Please design the piece that joins a swing's wooden top beam to the two legs at one end.

The beam is 89 mm square pine with 7 mm eased edges, and may swell by 2 %. Take its end face as datum. Two sheet steel sockets, 77 mm wide outside, are welded on from below, one at the front and one at the back, 38 mm up the sides. They lie in a plane that leans 15 degrees out from the vertical and crosses the underside 80 mm from the datum.

At proof load the beam presses down with 1,000 N here. Swinging adds 368 N fore and aft. The beam must not slide out. It all stays outdoors, and we need 4,000 a year.

The job is to surround the beam and offer flat sides to weld to. Stock square tube does both, so there is nothing to fold: 95.25 mm outside with a 2 mm wall, in mild steel S235 because it welds readily. Inside it is 91.25 mm, or about 91.1 mm after powder coating, and a beam swollen by 2 % to 90.8 mm still enters.

I saw it 160 mm long. With the sockets' plane crossing at 80 mm, at least 30 mm of tube is left beyond them at each end, for the torch and for a longer grip on the beam.

Two 10 mm holes, 96 mm apart, take 8 mm coach screws into the beam. They are in the front wall only. The screws draw the beam against that wall, so the fore-and-aft play is all at the back, where the wall stays plain. The tube is tumbled to remove burrs and coated after welding, so the paint also covers the seams.

The part in FreeCAD (millimetres):

```python
"""Sleeve. Origin: the middle of the tube, 80 mm in from the beam's end face, with which the tube's end is flush; x along the beam, front at -y, z up."""

import FreeCAD as App
import Part
from FreeCAD import Vector

BEAM = 89
SLEEVE, SLEEVE_WALL, SLEEVE_R, SLEEVE_L = 95.25, 2, 4, 160  # 3 3/4 inch square tube
SLEEVE_SCREW_X = 48  # two screws in the front wall, four diameters from the beam's end; the rear wall is plain
COACH_HOLE = 10
PLAY = (SLEEVE - BEAM) / 2 - SLEEVE_WALL  # the beam lies on the sleeve's floor and is screwed against its front wall


def rounded_bar(side, radius):
    bar = Part.makeBox(SLEEVE_L, side, side, Vector(-SLEEVE_L / 2, -side / 2, -side / 2))
    long_edges = [e for e in bar.Edges if e.BoundBox.XLength > SLEEVE_L / 2]
    return bar.makeFillet(radius, long_edges)


bore = rounded_bar(SLEEVE - 2 * SLEEVE_WALL, SLEEVE_R - SLEEVE_WALL)
screw_holes = [
    Part.makeCylinder(COACH_HOLE / 2, 2 * SLEEVE_WALL, Vector(x, -SLEEVE / 2, -PLAY), Vector(0, 1, 0))
    for x in (-SLEEVE_SCREW_X, SLEEVE_SCREW_X)
]
sleeve = rounded_bar(SLEEVE, SLEEVE_R).cut(bore)
for hole in screw_holes:
    sleeve = sleeve.cut(hole)

result = sleeve
Part.show(result)
```
